Please design the upper plate of a small quadcopter's hub. It ties four arm roots together and carries the flight controller.

Datum: hub axis, nose at +y. The arms lie on the diagonals. Each takes M3 screws at 44 mm from the axis on its centreline, and at 65 mm out, 13 mm to each side. A parallel plate lies 20 mm below. In the worst case each motor pushes down with 22 N, 240 mm from the axis.

The controller, 40 x 53 mm, floats on soft blocks, centred at (0, -21.5). Two 3 mm pegs under it, at (0, 0.5) and (0, -43.5), need 1 mm of play all round. Its cables drop through the plate just ahead of it, and others pass at both sides. An antenna with an M5 thread stands at (12, 45). Radios work directly below. Indoor use; 20 a year.

The plate must hold the arms, stay clear of the radios' signals and let cables through. Glass laminate, FR4, does not conduct and lets radio pass. A board house routes it to outline without tooling.

At 2 mm it is strong enough. An arm's moment about its outer screws is 22 × 175 = 3,850 N mm. Taken between plates whose middles lie 22 mm apart, that is 175 N, or 58 N on each of three screws and about 10 MPa on the hole's wall.

The outline reaches out to a 36 mm wide end over each arm root and curves in to 52 mm from the axis between them, where no screw needs it. It measures about 130 mm across. A 34 x 18 mm window ahead of the controller takes its cables, and a 9 x 28 mm slot on each side takes the others. The peg holes are 5 mm, the antenna's hole 5.5 mm and the screw holes 3.4 mm.

The part in build123d (millimetres):

```python
"""Top plate."""

import math
from build123d import *

ARM_AZIMUTHS = (45, 135, 225, 315)  # front right, front left, rear left, rear right
PLATE_T = 2
M3_CLEAR = 3.4
ROOT_INNER, ROOT_OUTER, ROOT_SIDE = 44, 65, 13
FEET = ((ROOT_OUTER, ROOT_SIDE), (ROOT_OUTER, -ROOT_SIDE))  # the two outer screws of each arm
ROOT_HOLES = ((ROOT_INNER, 0), *FEET)
TOP_CORNER_R, TOP_CORNER_W, TOP_WAIST, TOP_ROUND = 76, 18, 52, 4
TOP_WINDOW, TOP_WINDOW_Y, TOP_SLOT, TOP_SLOT_X = (34, 18), 19, (9, 28), 39  # cable ways
WHIP_AT = (12, 45)
WHIP_HOLE = 5.5
PEG_Y = 22
PEG_HOLE = 5
CASE_Y = -21.5


def polar(radius, angle):
    return radius * math.cos(math.radians(angle)), radius * math.sin(math.radians(angle))


def turned_about_z(point, angle):
    spot = Vector(*point).rotate(Axis.Z, angle)
    return spot.X, spot.Y


ROOT_SCREWS = [turned_about_z(hole, azimuth) for azimuth in ARM_AZIMUTHS for hole in ROOT_HOLES]
PEGS = ((0, PEG_Y), (0, -PEG_Y))

with BuildPart() as plate:
    with BuildSketch() as sketch:
        with BuildLine():
            for azimuth in ARM_AZIMUTHS:
                right, left = (turned_about_z((TOP_CORNER_R, side * TOP_CORNER_W), azimuth) for side in (-1, 1))
                Line(right, left)
                ThreePointArc(left, polar(TOP_WAIST, azimuth + 45), turned_about_z(right, 90))
        make_face()
        fillet(sketch.vertices(), TOP_ROUND)
        with Locations((0, TOP_WINDOW_Y)):
            RectangleRounded(*TOP_WINDOW, TOP_ROUND, mode=Mode.SUBTRACT)
        with Locations((TOP_SLOT_X, 0), (-TOP_SLOT_X, 0)):
            SlotOverall(TOP_SLOT[1], TOP_SLOT[0], rotation=90, mode=Mode.SUBTRACT)
        with Locations(*ROOT_SCREWS):
            Circle(M3_CLEAR / 2, mode=Mode.SUBTRACT)
        with Locations(WHIP_AT):
            Circle(WHIP_HOLE / 2, mode=Mode.SUBTRACT)
        with Locations(*[(x, CASE_Y + y) for x, y in PEGS]):
            Circle(PEG_HOLE / 2, mode=Mode.SUBTRACT)
    extrude(amount=PLATE_T)

result = plate.part
```
